- Carries one driven wheel of a small robot and swivels ±95° about a vertical axis. Datum: that axis at floor level; the wheel rolls along x.
- Wheel: 69 across, 7.6 wide, centred on the axis, axle at z = 34.5.
- Gearmotor: gearbox 22.4 wide, from y = -7 to -25.6 and z = 23.3 to 60.3, its two lower corners rounded to 5 mm. The motor above it is 20 across and ends at z = 87.5. M3 screws, 25 long, enter from the wheel side at x = ±8.75, z = 53.
- Steering shaft: foot 8 mm, 10 long, with a flat toward +y. Its collar rests on the pod at z = 100.6.
- The motor's two wires need tying near the axis.
- From above: a 3 mm setting rod at (-10, -20) and, on one pod, a 3 mm stop pin at (0, -26).
- Room: radius 38 mm, and at no swivel angle beyond y = 19 as measured on the fixed frame; z = 103 at the top.
- Load: 14 N sideways at the floor; steering torque 0.2 N m.
- Three a year.

The wheel stands exactly under the shaft, so the pod must hold its motor beside the wheel and reach over the top. That gives an upside-down L, milled from 6061-T6 because the shaft's foot needs a close 8 mm bore and the screws need threads.

The upright is 28.6 mm wide. A pocket 23.6 mm wide, open toward the wheel, takes the gearbox with 0.6 mm at each side and leaves 2.5 mm walls. Behind it stand 7.8 mm of metal, in which the 25 mm motor screws find 6.4 mm of thread. A 14 by 23 mm window opens the back at the motor.

The arm's underside is at z = 90, 21 mm above the tyre, and the arm is 10.6 mm thick to hold the whole foot. A set screw from its end bears on the flat. Two 3 mm holes take a cable tie.

The sideways load gives about 4 MPa in the arm, so strength does not set the walls.

The model, in FreeCAD:

```python
"""Pod."""

import math

import FreeCAD as App
import Part
from FreeCAD import Vector

M3 = 3
M3_CLEAR = 3.4
BREAK = 0.3  # lead-in on the holes in the top
POD_W, POD_OUT, POD_IN, POD_FOOT, POD_TOP = 28.6, -33.4, -5.8, 16.1, 100.6
ARM_Z, ARM_END, ARM_FILLET, ARM_CORNER_R = 90, 14.3, 5, 8
WINDOW_W, WINDOW_Z, WINDOW_R = 14, (62, 85), 3.5
POCKET_W, POCKET_Z, POCKET_R = 23.6, 22.8, 5.5
POD_SET_Z = (ARM_Z + POD_TOP) / 2
POD_SET_SINK = 4.5
TIE_Y = -9.5
TIE_PITCH = 7
TIE_HOLE_D = 3
JIG_AT, JIG_D, JIG_DEPTH = (-10, -20), 3, 6
STOP_R = 26
PIN_D = 3
PIN_SINK = 5.6
PIN_SEAT_D, PIN_PILOT_D, PIN_PILOT = PIN_D - 0.02, PIN_D - 0.2, PIN_SINK + 2
GEARBOX_T = 18.6
GEARBOX_FACE = -7
GEARBOX_BACK = GEARBOX_FACE - GEARBOX_T
MOTOR_SCREWS = [(-8.75, 53), (8.75, 53)]  # x, z
FOOT_BORE = 8


def rounded_box(width, y, z, radius):
    """A box centred on x, between two y and two z, with its edges along y rounded."""
    box = Part.makeBox(width, y[1] - y[0], z[1] - z[0], Vector(-width / 2, y[0], z[0]))
    middle = (y[0] + y[1]) / 2
    return box.makeFillet(radius, [e for e in box.Edges if abs(e.CenterOfMass.y - middle) < 1e-4])


def side_point(y, z):
    return Vector(-POD_W / 2, y, z)


bend = ARM_FILLET * (1 - math.sqrt(0.5))
outline = Part.makePolygon([
    side_point(POD_IN + ARM_FILLET, ARM_Z),
    side_point(ARM_END, ARM_Z),
    side_point(ARM_END, POD_TOP),
    side_point(POD_OUT, POD_TOP),
    side_point(POD_OUT, POD_FOOT),
    side_point(POD_IN, POD_FOOT),
    side_point(POD_IN, ARM_Z - ARM_FILLET),
])
arc = Part.Arc(
    side_point(POD_IN, ARM_Z - ARM_FILLET),
    side_point(POD_IN + bend, ARM_Z - bend),
    side_point(POD_IN + ARM_FILLET, ARM_Z),
)
side = Part.Face(Part.Wire(outline.Edges + [arc.toShape()]))
pod = side.extrude(Vector(POD_W, 0, 0))

corners = [
    e for e in pod.Edges
    if abs(e.CenterOfMass.y - ARM_END) < 1e-4 and abs(abs(e.CenterOfMass.x) - POD_W / 2) < 1e-4
]
pod = pod.makeFillet(ARM_CORNER_R, corners)

pod = pod.cut(rounded_box(POCKET_W, (GEARBOX_BACK, 0), (POCKET_Z, ARM_Z), POCKET_R))
pod = pod.cut(rounded_box(WINDOW_W, (POD_OUT, GEARBOX_BACK), WINDOW_Z, WINDOW_R))
for x, z in MOTOR_SCREWS:
    pod = pod.cut(Part.makeCylinder(M3 / 2, GEARBOX_BACK - POD_OUT, Vector(x, POD_OUT, z), Vector(0, 1, 0)))

for x, y, d, depth in (
    (0, 0, FOOT_BORE, POD_TOP - ARM_Z),
    (-TIE_PITCH / 2, TIE_Y, TIE_HOLE_D, POD_TOP - ARM_Z),
    (TIE_PITCH / 2, TIE_Y, TIE_HOLE_D, POD_TOP - ARM_Z),
    (*JIG_AT, JIG_D, JIG_DEPTH),
    (0, -STOP_R, PIN_SEAT_D, PIN_SINK),
    (0, -STOP_R, PIN_PILOT_D, PIN_PILOT),
):
    pod = pod.cut(Part.makeCylinder(d / 2, depth, Vector(x, y, POD_TOP), Vector(0, 0, -1)))
pod = pod.removeSplitter()

rims = [
    e for e in pod.Edges
    if isinstance(e.Curve, Part.Circle) and len(e.Vertexes) == 1 and abs(e.CenterOfMass.z - POD_TOP) < 1e-4
]
pod = pod.makeChamfer(BREAK, rims)

for d, depth in ((M3, ARM_END), (M3_CLEAR, POD_SET_SINK)):  # set screw
    pod = pod.cut(Part.makeCylinder(d / 2, depth, Vector(0, ARM_END, POD_SET_Z), Vector(0, -1, 0)))

result = pod.removeSplitter()
Part.show(result)
```
